Power terminals inside a drone's frame are reached through a window of 72 by 115 mm in a flat 3 mm deck, and this piece keeps rain and hands out of it. Taking the window's centre as datum, neighbouring parts leave 47 mm to either side in its short direction; in its long one they leave 68 mm toward the frame's middle and 71 mm outward. A 1.5 mm rubber gasket lies beneath and is to be squeezed by 0.25 mm; M3 threads in the deck at (±30, ±63.5) hold everything down. It is opened only for repairs; 320 a year.

Nothing loads it but the gasket, so a flat plate will do, laser-cut from 5052 sheet and anodised.

The outline is 88 by 135 mm. That overlaps the window by 8 mm along the sides and 10 mm at the ends, enough land for the gasket, and stays inside the room on all sides. The wider ends are where the screws pass, outside the window.

Four 3.4 mm holes match the M3 threads, with 4 mm from their centres to the edge. As the screws sit only at the ends, the plate has to press the gasket along 127 mm by its own stiffness; it is 2 mm thick. Against solid rubber that isn't enough: at about 3 MPa, rubber pushes back with 0.5 MPa at this squeeze, or 8 N/mm over both sides, which would bow the plate by over 6 mm, lift it off the gasket midway and let rain in. So the gasket's designer is asked for soft closed-cell EPDM foam instead, 2 mm thick and pressed to the same 1.25 mm, with a metal ring of that height, 6 mm across and 3.4 mm in the bore, round each screw, in a hole in the foam, as foam this soft wouldn't stop the screws from crushing it flat. The rings are glued to the plate's underside, so that none drops among the terminals when it is opened. At about 25 kPa the foam bows the plate by 0.33 mm at most, and leaves 0.4 mm of squeeze midway. Until the gasket is changed, the cover doesn't keep rain out; the model has only the plate, without the rings. Corners of 6 mm radius are kind to hands and to the gasket.

The part in FreeCAD (millimetres):

```python
"""Service cover."""

import FreeCAD as App
import Part
from FreeCAD import Vector

COVER = (88, 135, 6)
COVER_T = 2
COVER_SCREW = (30, 63.5)
CLEAR = {3: 3.4, 4: 4.5, 5: 5.5, 6: 6.6, 8: 9}
BOTH = (1, -1)
FOUR = [(a, b) for a in BOTH for b in BOTH]


def grid(x, y, about=(0, 0)):
    return [(about[0] + a * x, about[1] + b * y) for a, b in FOUR]


t = COVER_T

width, height, radius = COVER
plate = Part.makeBox(width, height, t, Vector(-width / 2, -height / 2, 0))
corners = [e for e in plate.Edges if abs(e.CenterOfMass.z - t / 2) < 1e-6]
plate = plate.makeFillet(radius, corners)

holes = [Part.makeCylinder(CLEAR[3] / 2, t + 2, Vector(x, y, -1)) for x, y in grid(*COVER_SCREW)]
plate = plate.cut(holes)

result = plate
Part.show(result)
```
